On a bag sealer, a sheet guide leads the bag's open edge into the bands. It needs a support under the head's plate that lets the user set its height.

From the first of two M4 threads in the plate's underside:
- The second thread is 13 mm further towards the infeed. The plate ends at 19 mm.
- The guide's flat back stands upright, 13 mm behind the line of threads. Two M4 studs point backwards from it, 29 and 49 mm along, 36 mm below the plate.
- The guide must move 5 mm down and 10 mm up from there, and be locked by hand nuts from behind.
- A band wheel turns behind the line of threads. It reaches 18.6 mm along, between 25 and 45 mm below the plate.
- A bag may push the guide sideways with 10 N, 138 mm along and 51 mm down.

Make 1,500 a year.

The guide hangs beyond the plate's end and the threads lie inside it, so the support is an angle with a tail. It is one piece of 3 mm S235, laser cut, bent once and blackened.

The upright leaf is 36 mm wide and starts 21 mm along, just past the band wheel. Its front face is the seat for the guide's back. Two vertical slots, 4.5 wide and 19 long, take the studs: 15 mm of travel plus the stud's own 4 mm. The slot ends are the stops.

From the top of the leaf a foot turns forward under the plate's level, and a 14 mm wide tail runs back from it to the two screws in 4.5 mm holes. The tail is the weak place. The 10 N push twists it with 0.5 N m and bends it edgewise with about 1.2 N m. Together that is about 30 MPa, so 3 mm sheet needs no rib.

The part in CadQuery (millimetres):

```python
"""Guide hanger. Screwed under the plate, behind the feed guide

Drawn at its place in the machine: the first thread is at x = 243, y = 61, and the plate's underside at z = 385.
x runs towards the infeed, y backwards and z up.
"""

import cadquery as cq

CLEAR = {3: 3.4, 4: 4.5, 5: 5.5, 6: 6.6, 8: 9}
THICK = 3
FLOOR = 390
GUIDE_BACK = 74
GUIDE_STUDS, GUIDE_DOWN, GUIDE_UP = [(272, 349), (292, 349)], 5, 10  # the seal lies 8.5 to 23.5 below the bag's edge
HANGER_X, HANGER_BOLTS = (264, 300), [(243, 61), (256, 61)]
PLATE_T = 5
CEILING = FLOOR - PLATE_T

(left, right), (tail, y), low, half = HANGER_X, HANGER_BOLTS[0], 337, 7

# Bent sheet, with an inside radius of THICK in the bend
hanger = (
    cq.Workplane("YZ", origin=(left, 0, 0))
    .moveTo(GUIDE_BACK + THICK, low)
    .lineTo(GUIDE_BACK + THICK, CEILING - 2 * THICK)
    .tangentArcPoint((-2 * THICK, 2 * THICK))
    .lineTo(y - half, CEILING)
    .lineTo(y - half, CEILING - THICK)
    .lineTo(GUIDE_BACK - THICK, CEILING - THICK)
    .tangentArcPoint((THICK, -THICK))
    .lineTo(GUIDE_BACK, low)
    .close()
    .extrude(right - left)
)

# Tail with the bolt holes
hanger = hanger.union(
    cq.Workplane("XY", origin=(tail - 6, y - half, CEILING - THICK))
    .box(left - tail + 6, 2 * half, THICK, centered=False)
)
hanger = hanger.cut(
    cq.Workplane("XY", origin=(0, 0, CEILING))
    .pushPoints(HANGER_BOLTS)
    .circle(CLEAR[4] / 2)
    .extrude(-THICK)
)

# Upright slots for the guide's studs
hanger = hanger.cut(
    cq.Workplane("XZ", origin=(0, GUIDE_BACK, 0))
    .pushPoints([(x, z + (GUIDE_UP - GUIDE_DOWN) / 2) for x, z in GUIDE_STUDS])
    .slot2D(GUIDE_UP + GUIDE_DOWN + 4, CLEAR[4], 90)
    .extrude(-THICK)
)

result = hanger
```
